An upright lead screw sets the cutting height of a robotic mower. We need the frame round it, inside the dry hull. Origin: the screw's axis, at the top of four bosses on the hull's floor; +y points to the cutting head.

- Bosses for 3.9 mm screws: (−41, −10), (−41, 9), (51, −20.5), (51, 12.5) mm.
- Gearmotor: stands on top with its face at 97 mm. Four M3 screws from below at x = −9 and 24, y = ±9. Its 6 mm shaft points down into the screw's 14 mm head, which ends at 93 mm.
- Guide pin: 6 mm, at x = −18, fixed in the floor; its top at 92 mm needs holding.
- Nut: spans x = −24 to 22 and y = −7.5 to 7.5 mm, with an arm 23 mm wide toward +y that must travel freely. Its upper face must stop at 76 mm.
- Sensor board: stands on the hull's floor inside the frame, x = 14 to 40 and y = −10 to 10 mm, at a height of 8.8 to 10.4 mm. Its cable rises from it and leaves toward +y.
- Force: 200 N when the motor stalls against that stop.
- 10,000 a year.

Motor, guide pin and upper stop must keep their places relative to each other, so one moulding holds all three. Glass-filled nylon, PA6-GF30, is stiff enough for that with 3 mm walls.

The tower is a box of 78 × 36 mm with three walls and a top. The side toward the cutting head is left open over its whole height, because the nut's arm moves there. The open side and a taper of 1° also let the core out downward without a slide.

The 3 mm top carries the motor at 97 mm, and a 10 mm hole lets its shaft through. From the top a boss hangs down over the guide pin. Its 6.15 mm bore has a tapered mouth, so the pin finds its way in when the tower is lowered blind. The boss ends at 76 mm, and its end face is the nut's stop.

A stall there pulls the tower upward with 200 N, at most about 75 N for each of the four screws in its 104 × 44 mm foot, as the boss stands nearer to two of them.

The model, in CadQuery:

```python
"""Lift tower."""

import math
import cadquery as cq

SIDES = (1, -1)

WALL = 3
DRAFT = 1
SCREW = dict(clear=4.5)
PIN_D = 6
FLOOR_Z = 124
BOSS_Z = FLOOR_Z + 14
CUT_RANGE = (30, 85)
CUP_SPLIT = 132
GUIDE_X = -18
TOWER_H = 97
PAD_H = 3
CAN_Y = -4  # the motor's can; the screws under it stand to either side
TOWER_SCREWS = [(x, y) for x, ys in ((-41, (-10, 9)), (51, (CAN_Y - 16.5, CAN_Y + 16.5))) for y in ys]
LIFT_MOTOR_SCREWS = [(x, s * 9) for x in (-9, 24) for s in SIDES]
NUT_STOP = CUT_RANGE[1] + CUP_SPLIT - PAD_H - BOSS_Z  # the nut's upper stop


def slope(degrees):
    return math.tan(math.radians(degrees))


def pad(xs, ys, z, radius):
    corners = [(xs[0], ys[0], z), (xs[1], ys[0], z), (xs[1], ys[1], z), (xs[0], ys[1], z)]
    wire = cq.Wire.makePolygon([cq.Vector(*p) for p in corners], close=True)
    return wire.fillet2D(radius, wire.Vertices())


def block(xs, ys, zs, radius, draft=DRAFT):
    """A box that has these sizes at zs[0] and narrows by its draft toward zs[1]."""
    less = abs(zs[1] - zs[0]) * slope(draft)
    near = pad(xs, ys, zs[0], radius)
    far = pad((xs[0] + less, xs[1] - less), (ys[0] + less, ys[1] - less), zs[1], max(radius - less, 0.3))
    return cq.Workplane(obj=cq.Solid.makeLoft([near, far], True))


def turned(points):
    """Half a section, (r, z), revolved about the guide's axis."""
    return (
        cq.Workplane("XZ", origin=(GUIDE_X, 0, 0))
        .polyline(points)
        .close()
        .revolve(360, (0, 0, 0), (0, 1, 0))
    )


def holes(screws, z, d=SCREW["clear"]):
    """Clearance holes through a wall whose underside is at z."""
    return (
        cq.Workplane("XY", origin=(0, 0, z - 0.5))
        .pushPoints(screws)
        .circle(d / 2)
        .extrude(WALL + 1)
    )


def tower_body(inset=0):
    return block((-34 + inset, 44 - inset), (-19 + inset, 17 + 10 * inset), (-inset, TOWER_H - inset), 4 - inset / 2)


foot = (
    cq.Workplane("XY")
    .box(104, 44, WALL, centered=(True, True, False))
    .edges("|Z")
    .fillet(4)
    .translate((5, CAN_Y, 0))
)

guide_top = TOWER_H - 1
guide = turned([
    (0, NUT_STOP),
    (11 / 2, NUT_STOP),
    (11 / 2 + (guide_top - NUT_STOP) * slope(DRAFT), guide_top),
    (0, guide_top),
])

pin_r = (PIN_D + 0.15) / 2
mouth_r = (PIN_D + 0.7) / 2
pin_bore = turned([
    (0, NUT_STOP - 1),
    (mouth_r, NUT_STOP - 1),
    (mouth_r - (86 - NUT_STOP + 1) * slope(DRAFT), 86),
    (pin_r, 86),
    (pin_r, 92.8),
    (0, 92.8),
])

shaft_hole = cq.Workplane("XY", origin=(0, 0, TOWER_H - 4)).circle(10 / 2).extrude(5)

result = (
    tower_body()
    .union(foot)
    .cut(tower_body(WALL))
    .union(guide)
    .cut(pin_bore)
    .cut(shaft_hole)
    .cut(holes(TOWER_SCREWS, 0))
    .cut(holes(LIFT_MOTOR_SCREWS, TOWER_H - WALL, 3.4))
)
```
